In a servo motor's aluminium end shield, the outer ring of the front ball bearing, 55 mm across, loses its press fit when the motor is warm. Something must clamp it against its shoulder so that it neither floats nor creeps, with 300 N of thrust along the shaft.

The ring stands 0.2 mm proud of the hub round it. The hub has four M4 threads, evenly spaced on a 63.6 mm circle. A 36 mm shaft collar turns in the middle, and the potted winding begins 8.5 mm behind the bearing, which must also leave room for screw heads 4 mm high. The place is dry and reaches about 105 °C. One is needed for each of 8,000 motors a year.

The clamp must keep its force as parts warm and settle, so it should be springy. A flat steel ring does that. It rests on the proud bearing ring, and the screws further out draw it down over the 0.2 mm like a disc spring. I estimate about 5 kN, far above the 300 N of thrust.

S355 sheet, 3 mm thick, is stiff enough and leaves 1.5 mm between the screw heads and the winding. The bore is 49 mm, so the cap covers 3 mm of the bearing's outer ring all round and stays well clear of the collar. The outside is 76 mm, which leaves about 4 mm of steel beyond the 4.5 mm screw holes. A flat ring with four holes is a plain stamping, and zinc plating protects it.

CAD program (build123d, mm):

```python
"""Bearing cap. It clamps the locked bearing's outer ring against its shoulder, so that the ring neither floats nor creeps in the warm shield"""

import math
from build123d import *

RIBS = 8
CLAMP_D = 76
CLAMP_T = 3
CLAMP_AT = 31.8
CLAMP_HOLE = 4.5
SHOULDER_D = 49


def polar(r, angle):
    return r * math.cos(math.radians(angle)), r * math.sin(math.radians(angle))


CLAMP_HOLES = [polar(CLAMP_AT, 180 / RIBS + 90 * k) for k in range(4)]

with BuildPart() as cap:
    with BuildSketch():
        Circle(CLAMP_D / 2)
        Circle(SHOULDER_D / 2, mode=Mode.SUBTRACT)
        with Locations(*CLAMP_HOLES):
            Circle(CLAMP_HOLE / 2, mode=Mode.SUBTRACT)
    extrude(amount=CLAMP_T)

result = cap.part
```
